Each leg of a drone's landing gear, and its cargo ramp, is moved by a servo arm through a link. The link must also lock it, up and down, with the power off. Four to an aircraft, 40 a year.

- The arm is 18 mm from shaft to pin and 4.2 mm thick. Its flat flanks taper from 5.5 mm half width at the shaft to 3.6 mm at the pin.
- From the servo's shaft to the driven pin is 12.06 mm in one locked position and 47.89 mm in the other.
- The arm must stop 3° past folded and 8° past straight.
- Both pins are shoulder screws, 3.95 mm across, with 3.4 mm under the head.

The servo stalls at 4 N m. Assume the driven pin is held fast when it does.

Arm and link lie almost in line at both ends of travel, so the two distances give the link's length: 18 + 12 and 48 − 18, both 30 mm. Past dead centre, load only presses the arm harder against a stop, and no power is needed.

I laser-cut the link from 3 mm S700MC steel, which leaves 0.4 mm play under the screw heads, drill the pivot holes to size and ream the dowel holes to 2.98 mm, as a drill alone could lose the 0.02 mm of press fit. The plate is blackened and oiled against rust before the dowels go in. It weighs 12 g, 8 g more than in aluminium.

- The stops are hardened 3 mm steel dowels, ISO 8734, pressed into the plate, at (14.0, −7.4) and (−6.5, −6.9) from the arm's pin. There they meet the arm's flanks at the two angles. Hard pins wear less than a cut edge.
- The outline swells to one side to leave 4 mm round each dowel's centre.
- Folded and stalled, 4 N m over 12 mm is 333 N at the driven pin and about 670 N at the dowel. That is 74 MPa of bearing pressure on average. But half of each 6 mm dowel stands out of the plate, and the arm pushes there, about 3.1 mm from the plate's middle. This tips the dowel and raises the pressure at the hole's edge to 74 × (1 + 6 × 3.1 / 3), about 530 MPa. 6061-T6 yields in bearing near 390 MPa, so in an aluminium plate a stall could work the dowel loose, and the lock with it. S700MC yields at 700 MPa and holds it. The dowels are hardened because they see about 460 MPa in bending, which could bend soft ones.

CAD program (OpenSCAD, mm):

```openscad
// Lock brace.

$fn = 96;

PRESS = 0.02;
BRACE_L = 30;
LINK_T = 3;  // S700MC steel, as the stop pins overload the edges of their holes in aluminium
LINK_EYE = 4;
PIVOT_D = 4;
BIG_ARM = 18;
BIG_ARM_ENDS = [5.5, 3.6];
// the angle between arm and brace, past folded and past straight, and the hardened stop pin at each
KNEE_ENDS = [-3, 188];
KNEE_REACH = [15, 8];
KNEE_PIN = [3, 6];

function swung(at, angle) = [
    at[0] * cos(angle) - at[1] * sin(angle),
    at[0] * sin(angle) + at[1] * cos(angle)
];

// Where the two stop pins stand in a lock brace: against the flanks of the servo's arm.
taper = asin((BIG_ARM_ENDS[0] - BIG_ARM_ENDS[1]) / BIG_ARM);
KNEE_STOPS = [
    for (i = [0, 1])
        let (way = [-1, 1][i])
        swung([KNEE_REACH[i], way * (BIG_ARM_ENDS[1] + KNEE_PIN[0] / 2)], KNEE_ENDS[i] + way * taper)
];

module outline() {
    hull() {
        circle(LINK_EYE + 0.5);
        for (at = KNEE_STOPS)
            translate(at) circle(LINK_EYE);
        translate([BRACE_L, 0]) circle(LINK_EYE);
    }
}

linear_extrude(LINK_T, center = true)
    difference() {
        outline();
        for (x = [0, BRACE_L])
            translate([x, 0]) circle(d = PIVOT_D);
        for (at = KNEE_STOPS)
            translate(at) circle(d = KNEE_PIN[0] - PRESS);
    }
```
